Each arm of a drone joins a coupling at the body to a motor at its tip, with the leads inside. Design the member between them. Lengths count outward from its inner end.

1. It comes up against 40 mm shoulders at 0 and 224. Plugs turned to suit its bore reach 18 mm in from the coupling and 28 mm from the motor's mount.
2. The plugs are bonded in and also riveted: at 8, above and below, and at 201 and 209, underneath only. Rivets are 3.2 mm.
3. The motor's axis is at 263. It lifts with 38 N.
4. In a crash this member must give way before the body's root, which yields at 710 N on the motor. It should do so near the body, under a cover that hides the first 27 mm.
5. It stands in the weather and should be cheap; 1,200 a year.

A member that is meant to be sacrificed should be bought stock: a 40 x 0.8 mm tube in 6063-T6, sawn to 224 mm, drilled and painted. At 40 mm it runs flush with both shoulders.

Six 6 mm holes at 21.5, 60 degrees apart with one on top, set where it fails. Their edges lie 0.5 mm beyond the coupling's plug, so the plug doesn't reinforce the spot, and the cover hides it. With the holes the section modulus falls from about 950 to 670 mm³, whichever way the tube is hit. At 241 mm from the motor's axis, 38 N gives 14 MPa. With a yield of 170 MPa the tube goes at about 470 N, a third below the root. That is the least yield for 6063-T6; at its usual 214 MPa the tube goes at about 590 N, a sixth below, and it goes before the root up to a yield of 255 MPa.

Fewer holes won't do. Two, above and below, take nothing off against a blow from the side, as they lie on the neutral axis: at 214 MPa the tube would stand about 830 N, and the root would go first. Four, with one on each side as well, leave about 760 mm³ whichever way it is hit: at 214 MPa the tube would go at about 670 N, only 5% below the root, and from 225 MPa, which a strong batch can reach, the root would go first.

The holes for the rivets are 3.3 mm. They lie in the same upright plane as the break holes above and below, so one jig drills them all and the coupling and the motor come out in line. For the other four break holes the jig is turned by 60 degrees, twice.

The part in CadQuery (millimetres):

```python
"""Arm tube. From the coupling's shoulder, at z = 0, outward along z; x points down. TAIL_ lengths and BREAK_HOLE_AT count
from 42 mm inside that shoulder, MOUNT_ lengths from the motor's axis. All its holes are drilled in one jig; the outer two lie underneath."""

import cadquery as cq

MOTOR_CIRCLE = 1200
MOTOR_R = MOTOR_CIRCLE / 2
ROOT_END = 295
RIVET_HOLE = 3.3
TAIL_START = 42
TAIL_END = 60
TAIL_RIVET = 50
ARM_R = 20
ARM_WALL = 0.8
BREAK_HOLE_D, BREAK_HOLE_AT, BREAK_HOLES = 6, TAIL_END + 3.5, 6  # evenly round the tube, under the cover: here the arm is meant to give way in a crash
MOUNT_SHOULDER = -39
MOUNT_RIVETS = (-54, -62)
ARM_TUBE_L = MOTOR_R + MOUNT_SHOULDER - ROOT_END - TAIL_START

tube = cq.Workplane("XY").circle(ARM_R).circle(ARM_R - ARM_WALL).extrude(ARM_TUBE_L)

for d, z, count in ((RIVET_HOLE, TAIL_RIVET, 2), (BREAK_HOLE_D, BREAK_HOLE_AT, BREAK_HOLES)):
    drill = cq.Workplane("YZ").center(0, z - TAIL_START).circle(d / 2).extrude(2 * ARM_R)
    for i in range(count):
        tube = tube.cut(drill.rotate((0, 0, 0), (0, 0, 1), i * 360 / count))

tube = tube.cut(
    cq.Workplane("YZ")
    .pushPoints([(0, ARM_TUBE_L + x - MOUNT_SHOULDER) for x in MOUNT_RIVETS])
    .circle(RIVET_HOLE / 2)
    .extrude(2 * ARM_R)
)

result = tube
```
